A drone's arm is locked by an M8 screw that the user tightens with gloved fingers to about 1 N·m, and this part is what they hold; 1,920 are needed a year. The screw ends in an upright knurled shank, 6.08 mm across and 10 mm long, that starts 2 mm above a flat metal face. An O-ring of 7.5 mm bore and 2.5 mm cord lies round the screw in that 2 mm gap and has to be squeezed when the lock is tight. At the tightest place a battery's corner comes within 25 mm of the screw's axis, and everything gets wet with crop spray.

The battery's corner takes room from the fingers, so the diameter is a compromise. At 28 mm it leaves 11 mm to the battery's corner, and 1 N·m needs about 70 N round the rim, which a gloved hand can give on a knurl. A gloved finger is about 18 mm thick and doesn't go into those 11 mm. Thumb and finger hold the rim on either side of the corner, where there is room, and turn the knob about a third of a turn at a time.

I turn it from 6061 bar, knurl the rim and anodise it against the spray. The bore is 6 mm right through, a press fit on the 6.08 mm shank with a lead-in at the bottom. The height of 10 mm uses the whole shank.

The underside is a flat 20 mm across, which covers the O-ring and squeezes it from 2.5 to 2 mm. From there a shallow cone rises 2 mm to the rim, whose lower edge is then 4 mm above the metal. That is too low for a gloved fingertip to get under, and an 18 mm finger at the middle of the knurl, 7.5 mm up, still brushes the metal. The cone only makes it easier to rinse the spray out from under the rim. The top edge has a 1 mm chamfer.

CAD program (build123d, mm):

```python
"""Lock knob. z = 0 is its underside, 2 mm above the flat metal face when the lock is tight."""

from build123d import *

LEAD_IN = 0.5
KNOB_D = 28
KNOB_H = 10
KNOB_NECK = 20
KNOB_EDGE = 1
KNOB_BORE = 6
UP = (Align.CENTER, Align.CENTER, Align.MIN)
Z = Vector(0, 0, 1)


def rod(at, way, d, length, mode=Mode.ADD):
    with Locations(Plane(at, z_dir=way)):
        Cylinder(d / 2, length, align=UP, mode=mode)


def hole(at, way, d, depth):
    rod(at, way, d, depth, Mode.SUBTRACT)


def lead_in(at, way, d):
    with Locations(Plane(at, z_dir=way)):
        Cone(d / 2 + LEAD_IN, d / 2 - LEAD_IN, 2 * LEAD_IN, align=UP, mode=Mode.SUBTRACT)


def half_section(points):
    """The (radius, z) outline of a round piece."""
    with BuildSketch(Plane.XZ) as section:
        with BuildLine():
            Polyline(*points, close=True)
        make_face()
    return section.sketch


def knob_section():
    r, neck = KNOB_D / 2, KNOB_NECK / 2
    return [(0, 0), (neck, 0), (r, (r - neck) / 2), (r, KNOB_H - KNOB_EDGE), (r - KNOB_EDGE, KNOB_H), (0, KNOB_H)]


with BuildPart() as knob:
    revolve(half_section(knob_section()), Axis.Z)  # the rim is knurled
    hole((0, 0, 0), Z, KNOB_BORE, KNOB_H)
    lead_in((0, 0, 0), Z, KNOB_BORE)

result = knob.part
```
